The skirt of a suction pool cleaner lies on the floor around the foot and keeps the suction under it. It must follow coves, start the climb when it meets a wall, and lift over dirt of 10 mm. Water still has to get in when it lies flat: 1.25 l/s in all.

It turns freely on an upright neck 90.6 mm in diameter. With the floor as zero, the sole below it is 116 mm across with its top at 10.2 mm, and a fixed ring above starts at 14.2 mm, out to 133 mm diameter. Nothing may reach beyond 450 mm across. It drags over tile, concrete and liner in sun and chlorine, from 0 to 50 °C, and the owner will replace it. Yearly number: 30,000 and spares.

It has to bend, seal and survive dragging, so I mould it in a soft TPU, 3 mm thick. A 92 mm hole gives 0.7 mm of radial play on the neck. The 3 mm hub sits in the 4 mm between sole and ring; from a radius of 60 mm the disc curves down to lie flat on the floor at 100 mm.

The edge is scalloped into 36 petals between radii of 166 and 183 mm. From each scallop a channel 1.3 mm deep runs inward underneath. With the edge flat on the floor, the channels leave about 240 mm² and six 9 mm holes in the raised part another 380, so 1.25 l/s enters at some 2 m/s. There are 54 smaller holes too.

Each petal carries a raked fin, alternately 28 and 19 mm high. The long ones reach 399 mm across, well past the petals. A wall therefore pushes on them first, above the disc, and that curls the rim up for the climb.

The model, in build123d:

```python
"""Disc."""

import math
from build123d import *

def sin(degrees):
    return math.sin(math.radians(degrees))


def tan(degrees):
    return math.tan(math.radians(degrees))


SOLE = 10.2
DISC_HOLE_R, DISC_HUB_R, DISC_HUB_Z, DISC, DISC_FLAT_R = 46, 60, SOLE + 0.2, 3, 100
CHANNEL, CHANNEL_DEPTH = 5.5, 1.3  # in the underside, one from each scallop inward
VALLEY_R, PETAL_R, PETAL_TIP, FINS = 166, 183, 3, 36
FIN_FOOT_R, FIN_RAKE, FIN_THICK, FIN_DRAFT = 153, 52, 2.4, 1
LONG_FIN, SHORT_FIN = (24, 3.7), (13.5, 5.5)  # height and radius of the tip
HOLE_GROUPS, LARGE_HOLE, LARGE_HOLE_R, SMALL_HOLE = 6, 9, 76, 4.5
SMALL_HOLES = [(82, 0), (106, 0), (130, 0), (90, 30), (99, 20), (99, 40), (120, 25.5), (120, 34.5), (141, 30)]  # radius, angle


def disc_flare():
    """The disc's underside from the floor up to the hub, which rides on the sole; it lifts over coarse dirt."""
    return Edge.make_tangent_arc((DISC_FLAT_R, 0), (-1, 0), (DISC_HUB_R, DISC_HUB_Z))


def disc_channels():
    """They lead water and silt in from the rim."""
    with BuildPart() as part:
        with BuildSketch(Plane.YZ.offset(DISC_HUB_R + 10)):
            Trapezoid(CHANNEL + 0.8, CHANNEL_DEPTH + 1, 70, align=(Align.CENTER, Align.MAX))
        channel = extrude(amount=VALLEY_R - DISC_HUB_R - 7, mode=Mode.PRIVATE).moved(Location((0, 0, CHANNEL_DEPTH)))
        with PolarLocations(0, FINS, 180 / FINS):
            add(channel)
    return part.part


def fin_edge(height):
    """The radius of a fin's raked outer edge."""
    return PETAL_R - 0.5 + (height - 1) / tan(FIN_RAKE)


def disc_fin(height, radius):
    """A blade with a round tip, raked outward from the end of its petal."""
    x = fin_edge(height) - radius / sin(FIN_RAKE)
    reach = math.hypot(x - FIN_FOOT_R, height - DISC + 0.5)
    ridge = math.degrees(math.atan2(height - DISC + 0.5, x - FIN_FOOT_R) + math.asin(radius / reach))
    with BuildPart() as part:
        with BuildSketch(Plane.XZ):
            with BuildLine():
                tip = CenterArc((x, height), radius, FIN_RAKE - 90, 180 + ridge - FIN_RAKE)
                Polyline(tip @ 1, (FIN_FOOT_R, DISC - 0.5), (FIN_FOOT_R, 1), (fin_edge(1), 1), tip @ 0)
            make_face()
        extrude(amount=FIN_THICK, both=True)
        with BuildSketch(Plane.YZ):
            Trapezoid(FIN_THICK, 40, 90 - FIN_DRAFT, align=(Align.CENTER, Align.MIN))
        extrude(amount=2 * PETAL_R, mode=Mode.INTERSECT)
    return part.part


pitch = 360 / FINS
with BuildPart() as part:
    with BuildSketch(Plane.XZ):
        with BuildLine():
            top = DISC_HUB_Z + DISC
            add(disc_flare())
            rim = Polyline((DISC_FLAT_R, 0), (PETAL_R + 5, 0), (PETAL_R + 5, DISC - 0.4), (DISC_FLAT_R, DISC))
            back = TangentArc(rim @ 1, (DISC_HUB_R + 2, top - 1.6), tangent=(-1, 0))
            edge = TangentArc((DISC_HUB_R, top), back @ 1, tangent=(1, 0))
            Polyline(edge @ 0, (DISC_HOLE_R, top), (DISC_HOLE_R, DISC_HUB_Z), (DISC_HUB_R, DISC_HUB_Z))
        make_face()
    revolve(axis=Axis.Z)
    add(disc_channels(), mode=Mode.SUBTRACT)
    # Scalloped edge and relief holes
    with BuildSketch():
        with BuildLine():
            for k in range(FINS):
                corners = [(PETAL_R, -PETAL_TIP / 2, 0), (PETAL_R, PETAL_TIP / 2, 0), (VALLEY_R + 2, -4, 0.5), (VALLEY_R, 0, 0.5),
                           (VALLEY_R + 2, 4, 0.5), (PETAL_R, -PETAL_TIP / 2, 1)]
                a, b, c, d, e, f = [Vector(r, y).rotate(Axis.Z, (k + share) * pitch) for r, y, share in corners]
                Polyline(a, b, c)
                ThreePointArc(c, d, e)
                Line(e, f)
        make_face()
        with PolarLocations(LARGE_HOLE_R, HOLE_GROUPS, 180 / HOLE_GROUPS):
            Circle(LARGE_HOLE / 2, mode=Mode.SUBTRACT)
        for radius, angle in SMALL_HOLES:
            with PolarLocations(radius, HOLE_GROUPS, angle):
                Circle(SMALL_HOLE / 2, mode=Mode.SUBTRACT)
    extrude(amount=20, both=True, mode=Mode.INTERSECT)
    for tip, start in ((LONG_FIN, 0), (SHORT_FIN, pitch)):
        fin = disc_fin(*tip)
        with PolarLocations(0, FINS // 2, start):
            add(fin)

result = part.part
```
